We need the block that carries a boring spindle on a machine bridge; 60 a year. Measure from its front face and the spindle axis, 146 mm above the pad.

- Pad: 400 x 450 mm. Six M20 bolts, two rows 324 mm apart, 146 mm pitch.
- Front bearings: 180 mm outside, 12 to 128 mm back, squeezed 0.02 mm by a cap spigot; abutment bore 168 mm.
- Rear bearings: 150 mm outside, from 319 to 367 mm back, free to slide lengthwise.
- Caps: 264 mm, at 0 and 397 mm, 12 mm spigots in the bearing bores, six M10 screws each on a 215 mm circle.
- Motor plate on top, at most 320 mm above the pad: four M12 at 218 x 292 mm.
- Data plate: 88 x 38 x 1 mm, two M3 screws 78 mm apart.

Radial loads: 10.7 kN front, 11.7 kN rear; thrust 2 kN rearward. Coolant.

The block needs two stiff, aligned seats and broad feet. Grey iron, sand cast round a core, gives both with one pattern at 60 a year. It is stress relieved before the seats are finished, and both are bored in one set-up.

The front seat ends in a step 127.98 mm back, which gives the 0.02 mm squeeze and takes the thrust. Its boss is 250 mm across, leaving 35 mm of iron round the bearings, and it merges into the side walls. The rear boss is 188 mm. Its bore is 150.014 mm and has no step, so the rings can slide.

Between the bosses the block is hollow, with 24 mm sides. Three flutes a side make room for the M20 bolts and leave 14 mm of wall. The slots open sideways, so the bolts can be slipped in from the side. Feet slope 3 degrees. The top is faced at 283 mm.

The model, in build123d:

```python
"""Housing: x across, y from the front face to the rear, z up from the sole on the pad. The spindle axis lies at x = 0, z = 146."""

from math import radians, tan
from build123d import *

LENGTH, WIDTH, HEIGHT, CENTRE = 397, 280, 283, 146
EDGE_R, EDGE_DROP = 14, 9  # cast radius of the top edges, and what facing the top leaves of it
FOOT_WIDTH, FOOT_H, FOOT_SLOPE, FOOT_FILLET = 350, 66, 3, 6
BOLT_SPAN, BOLT_PITCH, SLOT_W, FLUTE_D = 324, 146, 22, 64  # six M20 hold-down bolts
SPOT_D, SPOT_Z = 48, 63
TOP_SPAN, TOP_PITCH = 218, 292
SIDE_WALL, TOP_WALL, SOLE_WALL, END_WALL, CORE_R, CAST_FILLET = 24, 31, 26, 34, 20, 5
FRONT_BOSS_D, FRONT_BOSS_L, REAR_BOSS_D, REAR_BOSS_L = 250, 142, 188, 87  # round the bearing seats
PLATE_L = 88
PLATE_H = 38
PLATE_R = 4
PLATE_SCREWS = 78
PLATE_Y, PLATE_Z, PLATE_SINK = 125, 152, 3
CORE = {3: 2.5, 4: 3.3, 6: 5, 8: 6.8, 10: 8.5, 12: 10.2, 16: 14}
TOP_TAP = (12, 20, 24)  # depths
CAP_TAP = (10, 21, 26)
PLATE_TAP = (3, 7, 9)
FRONT_OD = 180
FRONT_W = 28
REAR_OD = 150
ABUTMENT_D = 168
SPACER_L = 60
FLOAT_PLAY = 0.014  # the least play of the rear outer rings: their seat is G6
NIP = 0.02  # the front cap's spigot is ground to suit, and squeezes the outer rings by so much
SPIGOT_L = 12
CAP_CIRCLE = 215
GAP = 1
LEAD_IN = 1.5
FRONT_SET = -SPIGOT_L
FRONT_STEP = FRONT_SET - 2 * FRONT_W - SPACER_L


def circle_of(diameter, count, start=0):
    return [tuple(Vector(diameter / 2, 0).rotate(Axis.Z, start + k * 360 / count))[:2] for k in range(count)]


def tap(thread, depth, drilled):
    """A blind tapped hole at the current locations: the thread, and the core drill below it."""
    Cylinder(thread / 2, depth, align=TOP, mode=Mode.SUBTRACT)
    Cylinder(CORE[thread] / 2, drilled, align=TOP, mode=Mode.SUBTRACT)


TOP = (Align.CENTER, Align.CENTER, Align.MAX)
BOTTOM = (Align.CENTER, Align.CENTER, Align.MIN)
AXIS = Plane((0, 0, CENTRE), x_dir=(1, 0, 0), z_dir=(0, -1, 0))
REAR_FACE = Plane((0, LENGTH, CENTRE), x_dir=(-1, 0, 0), z_dir=(0, 1, 0))
PLATE_SEAT = Plane((PLATE_SINK - WIDTH / 2, PLATE_Y, PLATE_Z), x_dir=(0, -1, 0), z_dir=(-1, 0, 0))
BOLTS = [(side * BOLT_SPAN / 2, LENGTH / 2 + k * BOLT_PITCH) for side in (-1, 1) for k in (-1, 0, 1)]
TOP_HOLES = [(i * TOP_SPAN / 2, (LENGTH + j * TOP_PITCH) / 2) for i in (-1, 1) for j in (-1, 1)]
PLATE_HOLES = [(side * PLATE_SCREWS / 2, 0) for side in (-1, 1)]
CAP_HOLES = circle_of(CAP_CIRCLE, 6)


def housing_block(stock=0):
    """The outside of the casting, with stock on its ends, sole and feet."""
    wall, toe = WIDTH / 2, FOOT_WIDTH / 2 + stock
    rise = tan(radians(FOOT_SLOPE))
    with BuildPart() as block:
        with BuildSketch(Plane.XZ.offset(stock)) as body:
            with Locations((0, FOOT_H / 2)):
                Rectangle(WIDTH, HEIGHT - EDGE_DROP + EDGE_R - FOOT_H / 2, align=(Align.CENTER, Align.MIN))
            fillet(body.vertices().group_by(Axis.Y)[-1], EDGE_R)
        extrude(amount=-LENGTH - 2 * stock)
        with Locations(*BOLTS):
            Cylinder(FLUTE_D / 2, 2 * HEIGHT, align=BOTTOM, mode=Mode.SUBTRACT)
        with BuildSketch(Plane.XZ.offset(stock)):
            edge = FOOT_H - stock * rise
            Polygon((-toe, -stock), (toe, -stock), (toe, edge), (0, edge + toe * rise), (-toe, edge), align=None)
        extrude(amount=-LENGTH - 2 * stock)
        roots = [e for e in block.edges() if abs(e.center().X) < wall + 1 and FOOT_H < e.center().Z < FOOT_H + 5]
        fillet(roots, FOOT_FILLET)
    return block.part


def housing_chamber():
    """The cored room round the two bearing bosses."""
    with BuildPart() as room:
        with BuildSketch(Plane.XZ.offset(-END_WALL)):
            with Locations((0, SOLE_WALL)):
                RectangleRounded(WIDTH - 2 * SIDE_WALL, HEIGHT - TOP_WALL - SOLE_WALL, CORE_R, align=(Align.CENTER, Align.MIN))
        extrude(amount=2 * END_WALL - LENGTH)
        for end, d, length in ((AXIS, FRONT_BOSS_D, FRONT_BOSS_L), (REAR_FACE, REAR_BOSS_D, REAR_BOSS_L)):
            with Locations(end):
                Cylinder(d / 2, length, align=TOP, mode=Mode.SUBTRACT)
        corners = [e for e in room.edges() if e.geom_type == GeomType.LINE and abs(e.length - FRONT_BOSS_L + END_WALL) < 0.1]
        fillet(corners, CAST_FILLET)
        fillet([e for f in room.faces().filter_by(Plane.XZ) for e in f.edges() if e.center().Y != FRONT_BOSS_L], CAST_FILLET - 1)
    return room.part


block, chamber = housing_block(), housing_chamber()
with BuildPart() as housing:
    add(block)
    split(bisect_by=Plane.XY.offset(HEIGHT), keep=Keep.BOTTOM)
    add(chamber, mode=Mode.SUBTRACT)
    with Locations(AXIS):
        CounterSinkHole(FRONT_OD / 2, FRONT_OD / 2 + LEAD_IN, -FRONT_STEP - NIP, 90)
        Cylinder(ABUTMENT_D / 2, LENGTH / 2, align=TOP, mode=Mode.SUBTRACT)
    with Locations(REAR_FACE):
        CounterSinkHole((REAR_OD + FLOAT_PLAY) / 2, REAR_OD / 2 + LEAD_IN, LENGTH / 2, 90)
    with Locations(AXIS, REAR_FACE), Locations(*CAP_HOLES):
        tap(*CAP_TAP)
    with Locations((0, 0, HEIGHT)), Locations(*TOP_HOLES):
        tap(*TOP_TAP)
    with Locations((0, 0, SPOT_Z)), Locations(*BOLTS):
        Cylinder(SPOT_D / 2, FOOT_H, align=BOTTOM, mode=Mode.SUBTRACT)
    with BuildSketch():
        for x, y in BOLTS:
            SlotCenterPoint((2 * x, y), (x, y), SLOT_W)
    extrude(amount=SPOT_Z, mode=Mode.SUBTRACT)
    with BuildSketch(PLATE_SEAT):
        RectangleRounded(PLATE_L + 2 * GAP, PLATE_H + 2 * GAP, PLATE_R + GAP)
    extrude(amount=PLATE_SINK, mode=Mode.SUBTRACT)
    with Locations(PLATE_SEAT), Locations(*PLATE_HOLES):
        tap(*PLATE_TAP)

result = housing.part
```
